This spring presses one side of a laptop's cold plate onto the processor.

- It lies on a flat copper plate that has 1.3 holes on its centre line at x = -9, 2.5 and 9, and a spare one at -4.
- The copper supports it out to about x = ±12.
- Two shouldered screws stand at x = ±22.75, 6 mm outward of the centre line. Shoulder 2.6, head 4. Driven home, each stops with its seat level with the spring's top face on the plate.
- Force at each screw: 8 to 17 N when home, set by travel and not by torque; 17.5 N at proof without set.
- Loosened, it must lift the screw by at least 0.7, clear of its post.
- Height above the copper, free and without screws: 2 mm.
- Warm air, years under load.
- Quantity: 300,000 a year.

A force set by travel means a leaf whose free shape fixes the preload. Hard stainless 301 strip, 0.5 thick, is pierced, blanked and bent in one die.

The middle is 5 wide and takes three rivets; a fourth hole is a pilot. From x = ±11.5 an arm 4.5 wide runs out at 28° to each screw. It is bent up by 4° at an inside radius of 2, four thicknesses, which hard strip stands without cracking.

The free end sits 0.78 high. Pulled level over a lever of 12.1, it presses with 3 x 190,000 x 0.047 x 0.78 / 12.1³ = 12 N, or about 11 with some give at the root. At 12 N the stress is about 770 MPa. At 17.5 N it is 1,130 MPa. Ordinary full-hard 301 yields from about 965 MPa and could take a set, so the strip must be ordered harder, with a yield of at least 1,200 MPa, and its temper must be checked by test.

The 2.9 hole gives the shoulder 0.15 all round, and all of it is needed for tolerances. The bend itself takes up 0.16 of the arm's length. With a straight part of 11.25, which leaves the bend out, the level hole would lie 12.9 from the arm's start, the screw 12.75, and the shoulder could bind. The straight part is therefore 11.09 long, which centres the level hole on its screw.

CAD program (CadQuery, mm):

```python
"""Back spring."""

from math import atan2, cos, degrees, hypot, radians, sin, tan
import cadquery as cq

SCREW_X, SCREW_Y, SCREW_HOLE = 22.75, 19, 2.9
SPRING_T, SPRING_W, SPRING_Y, ARM_W, ARM_X, ARM_ROOT = 0.5, 5, 13, 4.5, 11.5, 1.5
ARM_RISE, ARM_BEND_R = 4, 2  # free; pulled level by its screw, each arm presses with about 11 N
ARM_ANGLE = degrees(atan2(SCREW_Y - SPRING_Y, SCREW_X - ARM_X))
ARM_BEND_L = radians(ARM_RISE) * (ARM_BEND_R + SPRING_T / 2)  # along the middle of the strip
ARM_L = hypot(SCREW_Y - SPRING_Y, SCREW_X - ARM_X) - ARM_ROOT - ARM_BEND_L  # pulled level, the hole is centred on its screw
BACK_RIVETS, BACK_PILOT = (-9, 2.5, 9), -4
RIVET_HOLE = 1.3


def spring_middle(holes):
    inner, outer = (ARM_X + way * SPRING_W / 2 * tan(radians(ARM_ANGLE / 2)) for way in (-1, 1))
    c, s = cos(radians(ARM_ANGLE)), sin(radians(ARM_ANGLE))
    root = [(ARM_X + ARM_ROOT * c - y * s, ARM_ROOT * s + y * c) for y in (-ARM_W / 2, ARM_W / 2)]
    half = [(outer - 0.6, -SPRING_W / 2), *root, (inner + 0.6, SPRING_W / 2)]
    return (
        cq.Workplane("XY")
        .polyline([*half, *((-x, y) for x, y in half[::-1])])
        .close()
        .pushPoints([(x, 0) for x in holes])
        .circle(RIVET_HOLE / 2)
        .extrude(SPRING_T)
    )


def spring_arm(length):
    bend_z = SPRING_T + ARM_BEND_R
    bend = (
        cq.Workplane("YZ")
        .center(0, SPRING_T / 2)
        .rect(ARM_W, SPRING_T)
        .revolve(ARM_RISE, (0, bend_z - SPRING_T / 2), (-1, bend_z - SPRING_T / 2))
    )
    blade = (
        cq.Workplane("XY")
        .moveTo(0, -ARM_W / 2)
        .lineTo(length, -ARM_W / 2)
        .threePointArc((length + ARM_W / 2, 0), (length, ARM_W / 2))
        .lineTo(0, ARM_W / 2)
        .close()
        .moveTo(length, 0)
        .circle(SCREW_HOLE / 2)
        .extrude(SPRING_T)
        .rotate((0, 0, bend_z), (0, -1, bend_z), ARM_RISE)
    )
    return bend.union(blade)


BACK_HOLES = (*BACK_RIVETS, BACK_PILOT)

arm = (
    spring_arm(ARM_L)
    .translate((ARM_ROOT, 0, 0))
    .rotate((0, 0, 0), (0, 0, 1), ARM_ANGLE)
    .translate((ARM_X, 0, 0))
)

result = spring_middle(BACK_HOLES).union(arm).union(arm.mirror("YZ"))
```
